- The core of a scrubbing roller on a pool robot. It carries the brushes and takes the drive torque from one end to the other.
- Datum: the tube's axis and mid-length.
- End wheels: carried by bearings centred at ±210 mm, with shoulders at ±175 mm. A spigot 49.9 mm across reaches 20 mm in, with six slots, 3 mm wide, for torque. Two opposite sprung pegs, 4.6 mm across and each midway between two slots, snap outward at ±158.5 mm.
- Sixteen soft brush strips, 254 mm long, slide in from the end. Their feet are 9 mm wide at a radius of 28 mm and 7.4 mm at 30.3 mm.
- A foam ring, 48 mm wide with a 57 mm bore, is stretched over each end.
- Torque up to 7.7 N m at stall. Up to 125 N across the middle when the wet robot stands on the pool deck.
- Pool water to 35 °C. 40,000 a year.

Strips that slide in from the end and slots that run lengthwise both want one constant section. That makes it an extrusion, sawn to 350 mm. PVC extrudes cleanly and stands pool water.

Outside, the tube is 61 mm across, with sixteen dovetail grooves. They have 0.1 mm of play round the strips' feet, which can't lift out. The foam rings then close the groove ends and stretch over 61 mm for grip.

The bore is 50.4 mm, with six keys 2.5 mm wide and 3 mm high for the wheels' slots. About 2.7 mm of wall is left under the grooves. At stall its shear stress is 7,700 / (2 x π x 26.5² x 2.7) = 0.65 MPa. The 125 N at mid-length, between bearings 420 mm apart, bend it with 125 x 420 / 4 / (π x 26.5² x 2.7) = 2.2 MPa, so strength isn't the limit.

The only second operation is drilling: one pass straight through near each end makes both 5 mm holes for the sprung pegs. The rings cover them.

CAD program (FreeCAD, mm):

```python
"""Roller tube."""

import FreeCAD as App
import Part
from FreeCAD import Vector

wall = 2.8
roller_d = 100
tube_d, tube_half, tube_keys = 56, 175, 6
key_w, key_h = 2.5, 3
brush_base_d = 61
fins = 16
dovetail_foot, dovetail_neck, dovetail_play = 9, 7.4, 0.1  # each strip of a brush slides into a groove of the tube
barb_x = 158.5
barb_hole = 5

origin, z_axis = Vector(0, 0, 0), Vector(0, 0, 1)
bottom = Vector(0, 0, -tube_half)
length = 2 * tube_half


def dovetail(grow=0.0):
    """The foot of a brush strip, or its groove in the tube, on the Y axis."""
    low, high = tube_d / 2 - grow, brush_base_d / 2 - 0.2
    a, b = dovetail_foot / 2 + 1.4 * grow, dovetail_neck / 2 + grow
    return [(-a, low), (a, low), (b, high), *([(b, high + 1), (-b, high + 1)] if grow else []), (-b, high)]


points = [Vector(x, y, -tube_half) for x, y in dovetail(dovetail_play)]
groove = Part.Face(Part.makePolygon(points + points[:1])).extrude(Vector(0, 0, length))
grooves = [groove.rotated(origin, z_axis, i * 360 / fins) for i in range(fins)]
bore = Part.makeCylinder(tube_d / 2 - wall, length, bottom)

key = Part.makeBox(key_h + 1, key_w, length, Vector(tube_d / 2 - wall - key_h, -key_w / 2, -tube_half))
keys = [key.rotated(origin, z_axis, i * 360 / tube_keys) for i in range(tube_keys)]

tube = Part.makeCylinder(brush_base_d / 2, length, bottom)
tube = tube.cut(grooves).cut(bore)
tube = tube.fuse(keys).removeSplitter()

holes = [
    Part.makeCylinder(barb_hole / 2, 2 * roller_d, Vector(0, -roller_d, z), Vector(0, 1, 0))
    for z in (barb_x, -barb_x)
]
tube = tube.cut(holes)

result = tube
Part.show(result)
```
